The spray tank of a drone hangs between four sloping legs. This part holds it to one leg.

Datum: the leg's axis, level with the tank's fixings.

- Leg: 20 mm tube, running through. An M4 bolt crosses it fore and aft, 10 above the datum.
- Tank: two M6 threads at 19 fore and aft. Their metal heads lie in a plane 14.5 from the leg's axis and parallel to it. Their spacing scatters by 1.1 mm in all.
- The M6 bolts are driven from outside, past the leg.
- Tank, liquid and packs weigh 16 kg. A hard one-sided landing puts 157 N straight down on one saddle, and the bending leg pulls it off the tank with up to 560 N.
- Chemicals, sun, up to 45 °C.

Quantity: 2,000 a year.

The pull of 560 N matters more than the weight. It goes out through two wings, 280 N each.

The part is moulded in PA6-GF30 as a closed sleeve, 32 long and 26 across, that slides over the leg, with a wing on each side. The wings are 4 thick at half height, 3.7 at the ends, and reach to 26. A bolt acts 9.5 mm from the wing's root, so the stress there is 280 x 9.5 / 78 = 34 MPa.

The pull stretches the inside corners between wings and sleeve. Sharp corners would about double the stress, to some 70 MPa, and leave little of the 90 MPa or so that damp PA6-GF30 bears at 45 °C. So they are rounded to 1 mm, a quarter of the wing's thickness, which raises the stress only about 1.4 times, to 34 x 1.4 = 48 MPa. From the rounding, the wing's root runs up to the sleeve at a flat angle, so that no second sharp corner follows. The heads of the M6 bolts stay some 2.5 mm clear of the rounding, even with a bolt 0.5 off centre. The wings' outer edges have the same radius.

Holes of 7 mm for the M6 bolts take up the tank's scatter, since each allows 0.5 either way. The M4 hole is 4.5 mm. Being 10 higher, its bolt head stays out of the way of the key for the M6 bolts. It also stops the saddle from sliding down the leg.

The mould parts at half height. The bore is 20.1 there and opens by 0.6 degrees toward both ends.

The model, in CadQuery:

```python
"""Tank saddle."""

import math
import cadquery as cq

M4_CLEAR = 4.5
M6_WIDE = 7
DRAFT = 0.6
LEG_D = 20
FITTING_D = 26
FITTING_PLAY = 0.1
SADDLE_L, SADDLE_PAD, SADDLE_WING, SADDLE_SCREW_Y, SADDLE_BOLT_Z = 32, 14.5, (26, 4), 19, 10  # wing: reach and thickness
SADDLE_ROOT_R = 1  # the leg's pull stretches the inside corners at the wings' roots


def slope(height, angle=DRAFT):
    return height * math.tan(math.radians(angle))


def about_z(points):
    """A profile of (radius, z), revolved about z."""
    return cq.Workplane("XZ").polyline(points).close().revolve(360, (0, 0, 0), (0, 1, 0))


machined = True

half, bore, outer, face = SADDLE_L / 2, (LEG_D + FITTING_PLAY) / 2, FITTING_D / 2, SADDLE_WING[1] - SADDLE_PAD
wing = [(-SADDLE_PAD, SADDLE_WING[0]), (face, SADDLE_WING[0]), (face, bore - 0.5), (face + 6, bore + 1.5)]  # the root runs up to the sleeve at a flat angle
outline = [(x, -y) for x, y in wing] + wing[::-1]

sleeve = about_z([(0, -half), (outer - slope(half, 1), -half), (outer, 0), (outer - slope(half, 1), half), (0, half)])
wings = (
    cq.Workplane("XY")
    .placeSketch(cq.Sketch().polygon(outline + outline[:1]).vertices().fillet(SADDLE_ROOT_R))
    .extrude(half, taper=DRAFT)
    .mirror("XY", union=True)
)
leg = about_z([(0, -half), (bore + slope(half), -half), (bore, 0), (bore + slope(half), half), (0, half)])
part = sleeve.union(wings).cut(leg)

if machined:
    bolt = cq.Workplane("XZ", origin=(0, 0, SADDLE_BOLT_Z)).circle(M4_CLEAR / 2).extrude(20, both=True)
    screws = (
        cq.Workplane("YZ")
        .pushPoints([(-SADDLE_SCREW_Y, 0), (SADDLE_SCREW_Y, 0)])
        .circle(M6_WIDE / 2)
        .extrude(20, both=True)
    )
    part = part.cut(bolt).cut(screws)

result = part
```
